This is the body of a life-size floating mallard decoy; it carries everything else. 2,000 a year. Measure in mm from the neck axis (x aft) and the lowest face (z).

- Neck collar: 51.7 spigot, 57 flange, seated at z 142.8.
- Hatch collar: 59.7 spigot, 65 flange, seated at (189, 0, 165.4), leaning 8.5° aft. Its cap's tab overhangs the right edge and needs finger room.
- Shoulders at (106, ±54, 150): a grommet for a 12.7 hole in a 2.4 wall, axis 43° outward and 6° forward. Beside it sit two 5.6 keys, 39 apart fore and aft, 5 toward the spine, turned 5° so that the aft one is nearer it.
- An 18 mm battery foot ends at (172, 0, 49) and needs steadying.
- 280 g of steel shot lies low and forward, apart from the electronics. A cap of 13.0 bore closes its filler.

A 2 mm anchor cord pulls 30 N forward and down. Expect frost and sun.

The shape is closed, hollow and 382 mm long, so I blow it in HDPE, which stays tough in frost and welds to its collars. The grade must be UV-stabilised, as plain HDPE turns brittle in the sun. The mould pinches a web 2.6 mm thick between body and keel. That makes two chambers, and the shot stays apart from the electronics.

Walls are 2.1 to 2.3 mm. Blown faces are too loose for fits, so the neck and hatch holes are routed to 52 and 60 mm, with spot-faced seats 0.6 mm wider than the flanges. The shoulder holes are drilled at 12.7 and 5.8 mm.

A blind cup in the belly, 21.6 mm inside, surrounds the battery foot with about 1.8 mm to spare. A trough of 9 mm radius lets a fingertip under the cap's tab. The filler neck is 13 mm outside and 8 mm long.

The cord ties through a 4.5 mm hole in the pinched nose, or slips into a bent slot 2.5 mm wide. The hole keeps about 7.5 mm of edge: 30 / (2 × 7.5 × 2.6) = 0.8 MPa.

The part in build123d (millimetres):

```python
"""Hull."""

import functools
import math
from bisect import bisect
from itertools import accumulate
from build123d import *

FEATHERED_WALL = 2.3
HULL_WALL, CROWN_WALL, CROWN_Z = 2.2, 2.1, 169  # on keel, belly and seats, and on top of the back
HULL_ROWS = [
    (-53, 94, 100, 3, 97, 2, 2, 0),
    (-52, 86, 108, 10, 96, 2, 2, 0.05),
    (-48, 74, 118, 21, 94, 2.2, 2, 0.1),
    (-40, 64, 130, 31, 92, 2.3, 2, 0.2),
    (-28, 57, 142, 41, 90, 2.6, 2.2, 0.3),
    (-10, 54, 146, 54, 88, 2.9, 2.8, 0.45),
    (10, 53, 146, 67, 85, 3.2, 2.8, 0.5),
    (34, 53, 144, 80, 84, 3.5, 2.2, 0.45),
    (55, 53, 149, 89, 83, 3.6, 2.1, 0.4),
    (80, 53, 160, 93, 84, 3.6, 2.3, 0.35),
    (105, 53, 167, 94, 86, 3.5, 2.6, 0.35),
    (135, 53, 171, 89, 90, 3.2, 2.9, 0.27),
    (165, 53, 169, 80, 97, 2.6, 3.2, 0.2),
    (195, 53, 165, 70, 105, 2.1, 3.2, 0.15),
    (215, 55, 162, 64, 111, 2, 3.2, 0.12),
    (235, 65, 158, 58, 116, 2, 3, 0.15),
    (255, 90, 155, 52, 122, 1.9, 2.8, 0.22),
    (275, 105, 152, 49, 126, 2, 2.6, 0.4),
    (289, 112, 147, 47, 130, 2, 2.2, 0.55),
    (297, 115, 140, 44, 132, 2.1, 2.5, 0.05),
    (312, 120, 139, 33, 133, 2.2, 2.8, 0),
    (323, 123, 137, 19, 131, 2.3, 2.6, 0),
    (328, 125, 134, 8, 129, 2.3, 2.3, 0),
    (329, 127, 131, 3, 129, 2, 2, 0),
]
HULL_RIBS, HULL_POINTS = 90, 45
HULL_VALLEYS = [
    (3, 8, [(42, 72), (62, 65), (87, 63), (111, 65), (138, 68), (163, 67), (182, 63), (198, 57), (196, 46), (190, 38)]),  # round the flank
    (3, 6, [(163, 67), (187, 67), (209, 71), (228, 76), (258, 77), (276, 81), (290, 89)]),  # under the folded wing
    (2, 10, [(46, 94), (43, 82), (42, 72)]),  # between breast and shoulder
]
KEEL_FROM, KEEL_TO = -17, 213
KEEL_HIGH, KEEL_ROUND, KEEL_END_ROUND = 42.5, 7, 5
KEEL_TOP_WIDE, KEEL_SOLE_WIDE = 33.5, 23.5
WEB_FROM, WEB_TO, WEB_TOP, PINCH = 2, 200, 55, 2.6
SUMP_X, SUMP_Z, SUMP_D, SUMP_ROUND, BELLY = 172, 45, 26, 5, 53  # a blind cup in the belly steadies the battery cradle's foot
WEB_HOLES = [(9, 47.5), (193, 47.5)]
NOSE_TIP, NOSE_HOLE, LINE_HOLE_D = -41, (-26, 12), 4.5
LINE_SLOT, LINE_SLOT_WIDE = [(-42, 25), (-33, 25), (-33, 19)], 2.5
FILLER_Z, FILLER_D, FILLER_LONG = 21, 13, 8
NECK_SEAT, NECK_LAND_R, NECK_HOLE_D, SPOT_FACE, SEAT_PLAY = 142.8, 30, 52, 0.3, 0.6
HATCH_AT, HATCH_TILT, HATCH_LAND_R = (189, 0, 165.4), 8.5, 36
SCOOP_Y, SCOOP_Z, SCOOP_R, SCOOP_FALL = 44.5, -0.5, 9, 5  # lets a fingertip under the cap's tab, on the right side
WING_X, WING_Y, WING_Z = 106, 54, 150
WING_TILT, WING_LEAN = 43, 6
EAR_X, EAR_Y, EAR_TURN, SHOULDER_LAND_R = 19.5, 5, 5, 13  # the holes for the two keys stand a little toward the spine
EARS = [(-EAR_X, EAR_Y), (EAR_X, EAR_Y)]
NECK_FLANGE_D = 57
SHOULDER_HOLE_D = 12.7
POD_KEY_HOLE_D = 5.8
FLANGE_D = 65
HATCH_HOLE_D = 60
NECK = Pos(0, 0, NECK_SEAT)
FILLER = Pos(KEEL_TO, 0, FILLER_Z) * Rot(0, 90, 0) * Rot(0, 0, 45)
HATCH = Pos(HATCH_AT) * Rot(0, HATCH_TILT, 0)
SCOOP = HATCH * Pos(0, SCOOP_Y, SCOOP_Z) * Rot(-90 - SCOOP_FALL, 0, 0)
SUMP = Pos(SUMP_X, 0, 0) * Rot(0, 0, 45)
SIDES = (-1, 1)  # left, right
WING = {s: Pos(WING_X, s * WING_Y, WING_Z) * Rot(-s * WING_TILT, -WING_LEAN, 0) for s in SIDES}
SHOULDER = {s: WING[s] * Rot(0, 0, 90 + s * (90 - EAR_TURN)) for s in SIDES}
UP = (Align.CENTER, Align.CENTER, Align.MIN)


def ease(t):
    t = min(max(t, 0), 1)
    return t * t * (3 - 2 * t)


def along(points, count):
    """Points at even steps along a polyline."""
    run = [0, *accumulate(math.dist(a, b) for a, b in zip(points, points[1:]))]
    out = []
    for k in range(count):
        s = run[-1] * k / (count - 1)
        i = min(bisect(run, s), len(points) - 1) - 1
        t = (s - run[i]) / (run[i + 1] - run[i])
        out.append(tuple(a + (b - a) * t for a, b in zip(points[i], points[i + 1])))
    return out


def faired(rows, count):
    """Rows at even steps, on curves that pass through the given ones and never overshoot them."""
    steps = [max(abs(v - u) for u, v in zip(a[:5], b[:5])) for a, b in zip(rows, rows[1:])]
    rates = [[(v - u) / h for u, v in zip(a, b)] for a, b, h in zip(rows, rows[1:], steps)]
    slopes = [rates[0], *([2 * p * q / (p + q) if p * q > 0 else 0 for p, q in zip(a, b)] for a, b in zip(rates, rates[1:])), rates[-1]]
    run, out = [0, *accumulate(steps)], []
    for i in range(count):
        s = run[-1] * i / (count - 1)
        k = min(bisect(run, s), len(steps)) - 1
        t, h = (s - run[k]) / steps[k], steps[k]
        out.append([(1 + 2 * t) * (1 - t) ** 2 * a + t * (1 - t) ** 2 * h * p + t * t * (3 - 2 * t) * b + t * t * (t - 1) * h * q
                    for a, b, p, q in zip(rows[k], rows[k + 1], slopes[k], slopes[k + 1])])
    return [out[0], *([(a + 2 * b + c) / 4 for a, b, c in zip(*three)] for three in zip(out, out[1:], out[2:])), out[-1]]


def rib(xa, za, xb, zb, half, mid, n_low, n_high, draw_in, count):
    """The left half of a section, from (xa, za) to (xb, zb) on the parting plane."""
    fine = []
    for k in range(-90, 91):
        n = n_low if k < 0 else n_high
        c, s = math.cos(math.radians(k)), abs(math.sin(math.radians(k)))
        r = (c ** n + s ** n) ** (-1 / n)
        f = mid * (1 - s * r) if k < 0 else mid + (1 - mid) * s * r
        fine.append((xa + (xb - xa) * f, -half * c * r * (1 - draw_in * (k > 0) * (s * r) ** 2), za + (zb - za) * f))
    return [Vector(p) for p in along(fine, count)]


def shell_loft(ribs):
    """The closed solid through the ribs and their mirror images."""
    edges = [Edge.make_spline([Vector(p.X, p.Y * (0 < k < len(r) - 1), p.Z) for k, p in enumerate(r)],
                              [Vector(0, -(r[1] - r[0]).length, 0), Vector(0, (r[-1] - r[-2]).length, 0)], parameters=list(range(len(r))), scale=False) for r in ribs]
    left = Shell.make_loft([Wire([e]) for e in edges]).face()
    ends = [Face(Wire([e, e.mirror(Plane.XZ)])) for e in (edges[0], edges[-1])]
    return Solid(Shell([left, left.mirror(Plane.XZ), *ends]))


class Skin:
    """The left face of a shell lofted through ribs: u runs round it from 0 to 1, v along it."""

    def __init__(self, ribs):
        self.ribs, self.solid = ribs, shell_loft(ribs)
        self.face = min(self.solid.faces().sort_by(SortBy.AREA)[-2:], key=lambda f: f.position_at(0.5, 0.5).Y)
        self.xs = [self.at(0.5, k / 400).X for k in range(401)]

    def at(self, u, v):
        return self.face.position_at(u, v)

    def normal(self, u, v):
        return self.face.normal_at(u, v)

    def on_hull(self, x, round_):
        k = min(max(bisect(self.xs, x), 1), 400) - 1
        return round_ / 100, (k + (x - self.xs[k]) / (self.xs[k + 1] - self.xs[k])) / 400

    def on_head(self, along_, round_):
        return round_ / 100, along_ / 100

    def rate(self, u, v, way):
        """The change of (u, v) for a step over the surface."""
        p, h = self.at(u, v), 1e-4
        du, dv = (self.at(u + h, v) - p) / h, (self.at(u, v + h) - p) / h
        e, f, g, a, b = du.dot(du), du.dot(dv), dv.dot(dv), way.dot(du), way.dot(dv)
        return (g * a - f * b) / (e * g - f * f), (e * b - f * a) / (e * g - f * f)

    def offset(self, sink, v_to=1.0):
        """New ribs, each point moved inward by sink(point)."""
        us = [k / (len(self.ribs[0]) - 1) for k in range(len(self.ribs[0]))]
        vs = [v_to * k / (len(self.ribs) - 1) for k in range(len(self.ribs))]
        return [[(p := self.at(u, v)) - self.normal(u, v) * sink(p) for u in us] for v in vs]

    def with_valleys(self, valleys, place):
        lines = [(deep, wide, [tuple(self.at(*place(*q))) for q in along(line, 50)]) for deep, wide, line in valleys]

        def sink(p):
            p = tuple(p)
            return max(deep * math.exp(-(min(math.dist(p, q) for q in line) / wide) ** 2) for deep, wide, line in lines)
        ribs = self.offset(sink)
        return [self.ribs[0], *ribs[1:-1], self.ribs[-1]]


def squared(points, axis):
    """A rib laid into the plane across that axis, so that a flat face can close it."""
    level = sum(p.dot(axis) for p in points) / len(points)
    return [p + axis * (level - p.dot(axis)) for p in points]


def beside_land(plane, reach, p):
    """How far p lies from the land's middle line, which runs reach to each side of the plane's origin, and how high over the land."""
    d = p - plane.origin
    return math.hypot(max(abs(d.dot(plane.x_dir)) - reach, 0), d.dot(plane.y_dir)), d.dot(plane.z_dir)


def with_land(ribs, place, reach, radius, blend):
    """Ribs drawn into a flat land, which blends into the plumage round it."""
    plane = Plane(place)

    def drawn(p):
        r, high = beside_land(plane, reach, p)
        return p if high < -40 else p - plane.z_dir * (high * (1 - ease((r - radius) / blend)))
    return [[drawn(p) for p in r] for r in ribs]


@functools.cache
def hull_skin():
    rows = [(x, belly, x, back, half, (widest - belly) / (back - belly), *rest) for x, belly, back, half, widest, *rest in HULL_ROWS]
    plain = Skin([rib(*r, HULL_POINTS) for r in faired(rows, HULL_RIBS)])
    ribs = plain.with_valleys(HULL_VALLEYS, plain.on_hull)
    ribs = with_land(ribs, NECK * Pos(0, 0, SPOT_FACE), 0, NECK_LAND_R - 1, 13)
    ribs = with_land(ribs, HATCH * Pos(0, 0, SPOT_FACE), 0, HATCH_LAND_R - 2, 16)
    return Skin(with_land(ribs, SHOULDER[-1] * Pos(0, EAR_Y / 3), EAR_X - 4, SHOULDER_LAND_R, 15))


BARE_LANDS = [(Plane(NECK), 0, NECK_LAND_R + 2), (Plane(HATCH), 0, HATCH_LAND_R - 1), (Plane(SHOULDER[-1] * Pos(0, EAR_Y / 2)), EAR_X - 3, 10)]


def off_lands(p):
    """How far p lies outside the seats, which carry no feathers."""
    return min(max((at := beside_land(plane, reach, p))[0] - radius, -15 - at[1]) for plane, reach, radius in BARE_LANDS)


def keel_tube(wall=0.0):
    """The keel's tube, or with a wall the room inside it."""
    with BuildPart() as tube:
        with BuildSketch(Plane.YZ.offset(KEEL_FROM + wall)):
            top, sole = KEEL_TOP_WIDE / 2 - 1.08 * wall, KEEL_SOLE_WIDE / 2 - wall
            Polygon((-sole, wall), (0, wall), (sole, wall), (top, KEEL_HIGH - wall), (-top, KEEL_HIGH - wall), align=None)
        extrude(amount=KEEL_TO - KEEL_FROM - 2 * wall)
        fillet(tube.edges().filter_by(Axis.X), KEEL_ROUND - wall)
        fillet([e for e in tube.edges() if e.bounding_box().size.X < 0.01], KEEL_END_ROUND - 0.7 * wall)
    return tube.part


def turned(points):
    """A solid of revolution about Z from (radius, z) corners; a third number rounds the corner."""
    with BuildPart() as solid:
        with BuildSketch(Plane.XZ) as profile:
            Polygon(*(p[:2] for p in points), align=None)
            for r, z, rounding in (p for p in points if len(p) == 3):
                fillet(profile.vertices().sort_by_distance((r, z, 0))[0], rounding)
        revolve(axis=Axis.Z)
    return solid.part


def scoop(r):
    """A trough with a round end, which runs out down the right flank."""
    with BuildPart() as trough:
        with BuildSketch(Plane.XZ):
            SlotCenterPoint((0, SCOOP_R), (0, 2 * SCOOP_R), 2 * r)
            split(bisect_by=Plane.YZ)
        revolve(axis=Axis.Z)
    return SCOOP * Rot(0, 0, 90) * trough.part


@functools.cache
def hull_form():
    """The hull's outside without its feathers: body, keel, and the web and nose that the mould pinches flat. Body and keel are two chambers."""
    with BuildPart() as form:
        add(keel_tube())
        with Locations(FILLER * Pos(0, 0, -1)):
            Cylinder(FILLER_D / 2, FILLER_LONG + 1, align=UP)
        with BuildSketch(Plane.XZ):
            with BuildLine():
                nose = ThreePointArc((KEEL_FROM + 1, 1), (NOSE_TIP, KEEL_HIGH / 2), (KEEL_FROM + 1, KEEL_HIGH - 1))
                Polyline(nose @ 1, (KEEL_FROM + 6, KEEL_HIGH - 1), (KEEL_FROM + 6, 1), nose @ 0)
            make_face()
            Polygon((WEB_FROM, KEEL_HIGH - 1), (WEB_TO, KEEL_HIGH - 1), (WEB_TO, WEB_TOP + 1), (WEB_FROM, WEB_TOP + 1), align=None)
            with Locations(NOSE_HOLE, *WEB_HOLES):
                Circle(LINE_HOLE_D / 2, mode=Mode.SUBTRACT)
            for a, b in zip(LINE_SLOT, LINE_SLOT[1:]):
                SlotCenterPoint(((a[0] + b[0]) / 2, (a[1] + b[1]) / 2), b, LINE_SLOT_WIDE, mode=Mode.SUBTRACT)
        extrude(amount=PINCH / 2, both=True)
        add(SUMP * turned([(0, SUMP_Z), (SUMP_D / 2, SUMP_Z, SUMP_ROUND), (SUMP_D / 2, WEB_TOP + 1.5), (0, WEB_TOP + 1.5)]))
        add(hull_skin().solid)
        add(scoop(SCOOP_R), mode=Mode.SUBTRACT)
    return form.part.solid()


@functools.cache
def hull_room():
    def wall(p):
        feathered, crown = ease(min(p.Z - BELLY - 3, off_lands(p)) / 6), ease((p.Z - CROWN_Z) / 1.5)
        return (HULL_WALL + (FEATHERED_WALL - HULL_WALL) * feathered) * (1 - crown) + CROWN_WALL * crown
    ribs = hull_skin().offset(wall)
    flare, bore, floor = 0.7 * HULL_WALL, SUMP_D / 2 - HULL_WALL, BELLY + HULL_WALL
    with BuildPart() as room:
        add(shell_loft([squared(ribs[0], Vector(1, 0, 0)), *ribs[1:-1], squared(ribs[-1], Vector(1, 0, 0))]))
        add(SUMP * turned([(0, SUMP_Z + HULL_WALL), (bore, SUMP_Z + HULL_WALL, SUMP_ROUND - HULL_WALL), (bore, floor - flare), (bore + flare + 1.5, floor + 1.5), (0, floor + 1.5)]))
        add(scoop(SCOOP_R + HULL_WALL), mode=Mode.SUBTRACT)
    return room.part


@functools.cache
def keel_room():
    """The hollow of the keel, with the mouth of its filler neck."""
    flare, bore = 0.7 * HULL_WALL, FILLER_D / 2 - HULL_WALL
    with BuildPart() as room:
        add(keel_tube(HULL_WALL))
        add(FILLER * turned([(0, -HULL_WALL - 1), (bore + flare + 1, -HULL_WALL - 1), (bore, flare - HULL_WALL), (bore, FILLER_LONG + 1), (0, FILLER_LONG + 1)]))
    return room.part


def hull_openings():
    """The openings that are routed, each with the seat that its collar is welded on: place, hole, seat."""
    return {"neck": (NECK, NECK_HOLE_D, NECK_FLANGE_D + SEAT_PLAY), "hatch": (HATCH, HATCH_HOLE_D, FLANGE_D + SEAT_PLAY)}


def hull_holes():
    """The holes that are drilled in a jig: place, diameter."""
    return [hole for s in SIDES for hole in ((SHOULDER[s], SHOULDER_HOLE_D), *((SHOULDER[s] * Pos(ear), POD_KEY_HOLE_D) for ear in EARS))]


def drills(holes):
    return [place * Rot(0, 0, 45) * Solid.make_cylinder(d / 2, 10, Plane.XY.offset(-6)) for place, d in holes]


# The shell under its texture: the mould adds the feathers, as grooves up to 0.45 deep that are not drawn here
with BuildPart() as hull:
    add(hull_form())
    add(hull_room(), mode=Mode.SUBTRACT)
    openings = [place * Rot(0, 0, 45) * turned([(0, -6), (hole / 2, -6), (hole / 2, 0), (seat / 2, 0), (seat / 2, 4), (0, 4)]) for place, hole, seat in hull_openings().values()]
    add([keel_room(), *openings, *drills(hull_holes())], mode=Mode.SUBTRACT)

result = hull.part
```
